A spraying drone's hub is a twelve-sided box: two 3 mm plates, 50 mm apart, with open sides. This part closes one side against spray and the evening hose-down. It carries no load, but stands in sun and rotor wash.

Distances are outward from the hub's centre.
- Plate edges: 163 mm.
- Each plate has a slot, 15 x 2.4 mm, centred at 157 mm and lying along the side.
- The bottom plate has two 3.4 mm holes at 149 mm, 34 mm either side of the middle.
- The neighbours on both sides leave 83.6 mm of width at 156 mm.
- The canopy's lip hangs 0.5 mm below the top plate's underside, from 163.5 mm outward.
- It is put in from above before the top plate, and must then stay put by itself.
- 5,000 a year.

This is a cover, so it should be light, weatherproof and quick to fit. ASA keeps its colour and toughness in sunlight, and 5,000 a year carries an injection mould.

The frame is 83.4 x 49.8 mm, which leaves 0.2 mm in each direction. A tab at top and bottom, 12 mm wide and 2 mm thick, drops into the plates' slots. It stands out 2.8 mm, so it ends inside the 3 mm plate, and its tip is chamfered to find the slot.

Two feet, 11 mm long, reach inward over the bottom plate's holes and take M3 screws, so the panel stands before the top plate goes on. The face stands 6 mm out from the frame and narrows to 40 mm in height, which stiffens a wall of about 2 mm and passes under the canopy's lip. Inside corners have 1 mm rounds. The feet's holes are drilled afterwards, as they lie across the mould's opening direction.

The part in CadQuery (millimetres):

```python
"""Skirt panel. z points outward from the frame's inner face, 156 mm from the hub's centre; y is up, from the frame's mid-height."""

import cadquery as cq

M3_HOLE = 3.4
PIN_DRAFT = 0.6
INSIDE_ROUND = 1  # where the walls of a moulding meet
SKIRT_W = 83.4
SKIRT_H = 49.8
SKIRT_WALL = 2
SKIRT_BULGE = 8
SKIRT_FACE = (81, 40)
TAB_W = 12
TAB_H = 2.8
TAB_LEAD = 0.7
SKIRT_FOOT, SKIRT_FOOT_AT, SKIRT_SCREW_IN = (8, 2.5, 11), 34, 7  # the panels' feet on the bottom plate


def skirt_rim():
    """The frame, with a pointed tab for each plate."""
    tabs = (
        cq.Workplane("XY")
        .box(TAB_W, SKIRT_H + 2 * TAB_H, SKIRT_WALL, centered=(True, True, False))
        .edges("|X")
        .chamfer(TAB_LEAD)
    )
    return (
        cq.Workplane("XY")
        .box(SKIRT_W, SKIRT_H, SKIRT_WALL, centered=(True, True, False))
        .union(tabs)
    )


def skirt_feet():
    width, thick, length = SKIRT_FOOT
    y = -SKIRT_H / 2 + thick / 2
    roots = [(-SKIRT_FOOT_AT, y), (SKIRT_FOOT_AT, y)]
    legs = cq.Workplane("XY").pushPoints(roots).rect(width, thick).extrude(-length, taper=PIN_DRAFT)
    return cq.Workplane("XY").pushPoints(roots).rect(width, thick).extrude(SKIRT_WALL).union(legs)


SKIRT_HOLES = [(side * SKIRT_FOOT_AT, -SKIRT_SCREW_IN) for side in (-1, 1)]


def panel_moulding():
    width, height = SKIRT_FACE
    bulge = (
        cq.Workplane("XY", origin=(0, 0, SKIRT_WALL))
        .rect(SKIRT_W, SKIRT_H)
        .workplane(offset=SKIRT_BULGE - SKIRT_WALL)
        .rect(width, height)
        .loft()
    )
    room = (
        cq.Workplane("XY")
        .rect(SKIRT_W - 3.6, SKIRT_H - 3.6)
        .workplane(offset=SKIRT_BULGE - SKIRT_WALL)
        .rect(width - 3.4, height - 2)
        .loft()
        .edges("not <Z")
        .fillet(INSIDE_ROUND)
    )
    return skirt_rim().union(bulge).cut(room).union(skirt_feet())


moulding = panel_moulding()

result = (
    moulding.copyWorkplane(cq.Workplane("XZ", origin=(0, -SKIRT_H / 2, 0)))
    .pushPoints(SKIRT_HOLES)
    .hole(M3_HOLE, SKIRT_FOOT[1])
)
```
